Under the tail of a foam model aeroplane, a rounded skid touches grass or gravel at each landing, with up to 15 N when the tail comes down first. This part keeps the ground off the foam. The skid's underside is an arc of 28 mm radius, about 15 mm wide at its lowest point, and the part is glued to it, in a recess 34.2 mm long. A screw with a 4.75 mm head sits deep in the tail, on an upright axis 8 mm behind the arc's lowest point, and a driver must reach it with the part in place. 1,500 are needed each year.

Gravel cuts foam, so the skid needs a hard skin that follows its curve. I use a strip of PLA, 1.6 mm thick, curved to the skid's 28 mm radius. It is 12 mm wide and 34 long, so 15 N spreads over about 385 mm², or 0.04 MPa on the foam. The ends rise over 5 mm above the lowest point, which lets the shoe ride over grass instead of digging in.

A 5.4 mm hole, 8 mm behind the middle, passes the screw's head as well as the driver, so the screw can come right out. It leaves 3.3 mm of strip on each side.

The shoe is printed on its edge. Each layer then follows the arc from end to end, broken only where the hole passes, so the strip does not split across its length when it flexes, and the curve needs no support.

CAD program (FreeCAD, mm):

```python
"""Tail shoe. About the centre of its arc."""

import math

import FreeCAD as App
import Part
from FreeCAD import Vector

SKID_T = 1.6
HEAD_ROOM = 5.4

STAB_LATCH_X = 156  # the screw's place
SHOE_X = 164
SHOE_R = 28
SHOE_L = 34
SHOE_W = 12


def arc_points(r):
    """Start, middle and end of the arc below the centre, over the shoe's length."""
    x = SHOE_L / 2
    y = -SHOE_W / 2
    z = -math.sqrt(r**2 - x**2)
    return Vector(-x, y, z), Vector(0, y, -r), Vector(x, y, z)


inner = arc_points(SHOE_R)
outer = arc_points(SHOE_R + SKID_T)
profile = Part.Wire([
    Part.Arc(*inner).toShape(),
    Part.LineSegment(inner[2], outer[2]).toShape(),
    Part.Arc(*reversed(outer)).toShape(),
    Part.LineSegment(outer[0], inner[0]).toShape(),
])
shoe = Part.Face(profile).extrude(Vector(0, SHOE_W, 0))

# to the tail latch's screw
hole = Part.makeCylinder(HEAD_ROOM / 2, 2 * SHOE_R, Vector(STAB_LATCH_X - SHOE_X, 0, -2 * SHOE_R))
shoe = shoe.cut(hole)

result = shoe
Part.show(result)
```
